Each motor of a drone has its speed controller in a housing under the motor mount, 60 a year. From the motor's axis, x outward, and the arm tube's axis, z up: the mount's flat underside is at z = 4, ends at x = 30.5 and has M2.5 threads at x = −18 and 12, y = ±19.7. Above the board the mount is open from x = −31 to 23, 30 mm wide, so that air can pass between the housing and the motor. Farther out, the motor's plate lies at z = 13.1 and ends at x = 35.

The 25 mm tube ends at x = −34 and brings two supply wires; a 3 mm signal lead comes down outside it at y = 20. The board is 58 × 30 × 1.6 mm, with screw holes at (−25, −11) and (25, 11) from its middle. A three-pole socket, 10 × 11 mm and 12 mm deep, must face upward at x = 40 with its rim at z = 12. The board gets warm, and water must not collect.

A thin shell with bosses, a step and openings on several sides, 60 a year, suits sintered PA12 without tooling. The box closes against the mount's underside, so it is an open tray 18 mm high with 1.6 mm walls. Beyond the mount it rises to z = 12 as a closed nose, which holds the socket and passes below the motor's plate.

Four bosses of 8.8 mm carry the screws. They are bored from below until 3 mm is left under the heads, so M2.5 × 10 screws reach the mount. They clear the board's edges by 0.3 mm. The board stands 5 mm above the floor on two posts.

The inner end wall has a wide opening facing the tube's mouth and a small slot for the signal lead. Five slots in the floor, 22 × 2.5 mm, let air in under the board and water out.

CAD program (CadQuery, mm):

```python
"""Controller box."""

import cadquery as cq

M25_CLEAR = 2.8
WALL = 1.6
BOARD_PILOT = 1.8
PLATFORM_BOTTOM = 4
BOX_SCREW_X, BOX_SCREW_Y = (-18, 12), 19.7
BOX = ((-33.5, 25.5), (14, 25.5), (51, 13.5))
BOX_BOTTOM, BOX_NOSE, BOX_NOSE_TOP = -14, 31, 12
SOCKET_X, SOCKET = 40, (10, 11)
THROTTLE_INLET = (16.5, -9.9)  # y and z in the box's end wall
ESC_X = -1
ESC_Z = -7.4
ESC_HOLES = ((-25, -11), (25, 11))
CORNER = 2.5


def both_sides(half):
    """A closed outline from its half above the x axis."""
    half = [p for p in half if p[1]]
    return [*[(x, -y) for x, y in half], *half[::-1]]


BOX_SCREWS = [(x, side * BOX_SCREW_Y) for x in BOX_SCREW_X for side in (-1, 1)]
ESC_SCREWS = [(ESC_X + x, y) for x, y in ESC_HOLES]

floor = BOX_BOTTOM + WALL
bottom_plane = cq.Workplane("XY", origin=(0, 0, BOX_BOTTOM))
floor_plane = cq.Workplane("XY", origin=(0, 0, floor))
end_plane = cq.Workplane("YZ", origin=(BOX[0][0], 0, 0))

box = (
    bottom_plane.polyline(both_sides(BOX))
    .close()
    .extrude(BOX_NOSE_TOP - BOX_BOTTOM)
    .edges("|Z")
    .fillet(CORNER)
)
cavity = (
    floor_plane.polyline(both_sides(BOX))
    .close()
    .offset2D(-WALL, "intersection")
    .extrude(BOX_NOSE_TOP - WALL - floor)
    .edges("|Z")
    .fillet(CORNER - WALL)
)
box = box.cut(cavity)

# only the nose rises above the platform's underside
box = box.cut(
    cq.Workplane("XY", origin=(BOX_NOSE - 80, 0, PLATFORM_BOTTOM)).box(
        80, 60, 20, centered=(False, True, False)
    )
)
box = box.union(
    cq.Workplane("XY", origin=(BOX_NOSE, 0, PLATFORM_BOTTOM)).box(
        WALL, 37.5, BOX_NOSE_TOP - PLATFORM_BOTTOM, centered=(False, True, False)
    )
)

# screw posts, with the heads sunk in from below
screws = bottom_plane.pushPoints(BOX_SCREWS)
box = (
    box.union(screws.circle(4.4).extrude(PLATFORM_BOTTOM - BOX_BOTTOM))
    .cut(screws.circle(2.6).extrude(PLATFORM_BOTTOM - BOX_BOTTOM - 3))
    .cut(screws.circle(M25_CLEAR / 2).extrude(30))
)

# ESC standoffs
standoffs = cq.Workplane("XY", origin=(0, 0, ESC_Z)).pushPoints(ESC_SCREWS)
box = box.union(standoffs.circle(2.7).extrude(-(ESC_Z - floor))).cut(
    standoffs.circle(BOARD_PILOT / 2).extrude(-5.6)
)

# the leads come in here
box = box.cut(
    end_plane.pushPoints([(0, PLATFORM_BOTTOM)]).slot2D(28, 21, 90).extrude(WALL)
).cut(end_plane.pushPoints([THROTTLE_INLET]).slot2D(6, 4.4).extrude(WALL))

box = box.cut(
    cq.Workplane("XY", origin=(SOCKET_X, 0, BOX_NOSE_TOP - WALL)).box(
        SOCKET[0] + 0.3, SOCKET[1] + 0.3, WALL, centered=(True, True, False)
    )
)

# air and drain slots
box = box.cut(bottom_plane.rarray(7, 1, 5, 1).slot2D(22, 2.5, 90).extrude(WALL))

result = box
```
